Behind a robot's column, a 220 x 150 mm plate carries the electronics that read its motors, and this cover shuts them off from wood dust to IP65. Seen from the plate's middle, a 150 x 80 mm board stands 28 mm below it, a 56 x 26 mm one upright 90 mm to the side, and a 150 x 46 mm cable entry 36 mm above; the cables loop up to 61 mm out from the cover's rim. M6 threads lie at the corners of 196 x 126 mm, and a 3 mm foam gasket between plate and rim is to be pressed to 2 mm. Two M12 membrane vents must go in where their nuts can be reached, and the cover comes off for every service, on 400 robots a year.

Every plug and cable is held by the plate, so the cover can be a plain shell that lifts straight off. PC-ABS in a flame-retardant grade suits a box round live boards.

The shape keeps the mould simple enough for 400 a year. It is open on one side, has 1° of draft and an even 3 mm wall, and parts at its rim. The two 12.5 mm vent holes lie across the mould's opening, so they are drilled afterwards, which saves slides.

Inside it is 81 mm deep, which leaves 20 mm beyond the cable loops. The four corners step in by 20 mm, so the screws stand outside the sealed room. There, 4 mm thick lugs have 8.6 mm holes for metal sleeves. The sleeves take the screws' force and set the gasket's gap, so the plastic doesn't creep.

Both vents sit in one side wall, 32 mm from the rim, where their nuts are in easy reach from the open side.

CAD program (CadQuery, mm):

```python
"""Converter box. The origin lies in the plane of its rim, over the plate's middle; z points away from the plate, and y down."""

import math
import cadquery as cq

DRAFT = 2  # degrees


def corners(w, h):
    return [(-w / 2, -h / 2), (w / 2, -h / 2), (w / 2, h / 2), (-w / 2, h / 2)]


RDC_SIZE = (220, 150)
RDC_BOLTS = corners(196, 126)
RDC_DEPTH = 84
RDC_WALL = 3
RDC_LUG = 4
LIMITER_D = 8
VENT_THREAD = (12, 1.5, 9)
RDC_VENT_HOLES = [(-27, 32), (27, 32)]


def notched(w, h, notch, r):
    """A rectangle whose corners give way to four screws."""
    quarter = [(w / 2, h / 2 - notch), (w / 2 - notch, h / 2 - notch), (w / 2 - notch, h / 2)]
    points = [(sx * x, sy * y) for sx, sy in corners(2, 2) for x, y in quarter[::int(sx * sy)]]
    return (
        cq.Sketch()
        .polygon([*points, points[0]])
        .vertices("not (>X or <X or >Y or <Y)")
        .fillet(13 - r)
        .reset()
        .vertices(">X or <X or >Y or <Y")
        .fillet(r)
        .reset()
    )


def converter_moulding():
    w, h = RDC_SIZE
    room = (
        cq.Workplane("XY")
        .placeSketch(notched(w - 2 - 2 * RDC_WALL, h - 2 - 2 * RDC_WALL, 20, 4))
        .extrude(RDC_DEPTH - RDC_WALL, taper=1)
        .faces(">Z").edges().fillet(RDC_WALL / 2)
    )
    box = (
        cq.Workplane("XY")
        .placeSketch(notched(w - 2, h - 2, 20, 7))
        .extrude(RDC_DEPTH, taper=1)
        .faces(">Z").edges().fillet(4)
    )
    rim = (
        cq.Workplane("XY")
        .placeSketch(cq.Sketch().rect(w, h).vertices().fillet(11).reset())
        .extrude(RDC_LUG, taper=1)
    )
    limiters = (
        cq.Workplane("XY")
        .pushPoints(RDC_BOLTS)
        .circle((LIMITER_D + 0.6) / 2)
        .extrude(RDC_LUG + 1, taper=-DRAFT)
    )
    return box.union(rim).cut(room).cut(limiters)


# The vents stand square to the drafted wall.
lean = math.radians(1)
vent_plane = cq.Plane(
    origin=(RDC_SIZE[0] / 2 - 1, 0, 0),
    xDir=(0, 1, 0),
    normal=(math.cos(lean), 0, math.sin(lean)),
)
vents = (
    cq.Workplane(vent_plane)
    .pushPoints(RDC_VENT_HOLES)
    .circle((VENT_THREAD[0] + 0.5) / 2)
    .extrude(2 * RDC_WALL, both=True)
)

result = converter_moulding().cut(vents)
```
